We need a conductor to carry 200 A through the middle of a moulded epoxy bushing, from a plug-in connector outside to a cable lug under oil. Measure along its axis from the tank wall's outer face, inwards.

The epoxy grips it from 21 to 57 mm, in a column about 24 mm across. In front, the connector screws on a 3/8-16 thread whose tip lies at 6 mm, and seats at 20 mm. At the back, the lug seats at 58 mm. Its palm is 3.5 mm thick with a 10.5 mm hole, and a 2.2 mm spring washer and an 8.3 mm nut, also 3/8-16, follow it.

Connector and nut are tightened against the epoxy's hold, and oil must not creep past. The oil runs up to 65 K above the air. Quantity: 2,000 a year.

Current decides the material. At the thread's root, about 7.6 mm across, there are 45 mm² of metal, so 200 A gives 4.4 A/mm². ETP copper carries that with little heat; brass, at roughly a quarter of the conductivity, would make about four times as much.

It is turned from bar in one piece, so there is no joint inside the resin. The middle is 16 mm across and 38 mm long, and stands 1 mm out of the epoxy at both ends. Lug and connector therefore press on copper shoulders and not on resin.

A waist, 14 mm across and 4 mm long, lets the epoxy lock the stud against being pulled or pushed through. Against turning, the round surface relies on the resin's bond, which is to be tested.

The back thread is 26 mm long for a stack of 14 mm. It runs out 2.5 mm short of the shoulder, within the lug's 3.5 mm, so the nut can still clamp. Both tips have 1.2 mm chamfers to start the threads.

The model, in CadQuery:

```python
"""Well stud. z = 0 is the tank wall's outer face and z points outwards, so depths into the tank are negative."""

import cadquery as cq

STUD_D = 9.525
WELL_PIN_TIP, WELL_PIN_ROOT, WELL_END, WELL_TAIL = -6, -20, -58, -84
WELL_INSERT_D = 16
WELL_WAIST_D = 14
WELL_WAIST = (-44, -48)


def boss(d, z0, z1):
    """A round from z0 to z1 along the plane's normal."""
    return cq.Workplane("XY", origin=(0, 0, min(z0, z1))).circle(d / 2).extrude(abs(z1 - z0))


waist = (
    cq.Workplane("XY", origin=(0, 0, WELL_WAIST[1]))
    .circle(WELL_INSERT_D / 2)
    .circle(WELL_WAIST_D / 2)
    .extrude(WELL_WAIST[0] - WELL_WAIST[1])
)
stud = (
    boss(STUD_D, WELL_TAIL, WELL_PIN_TIP)
    .faces("<Z or >Z")
    .edges()
    .chamfer(1.2)
    .union(boss(WELL_INSERT_D, WELL_END, WELL_PIN_ROOT))
    .cut(waist)
)

result = stud
```
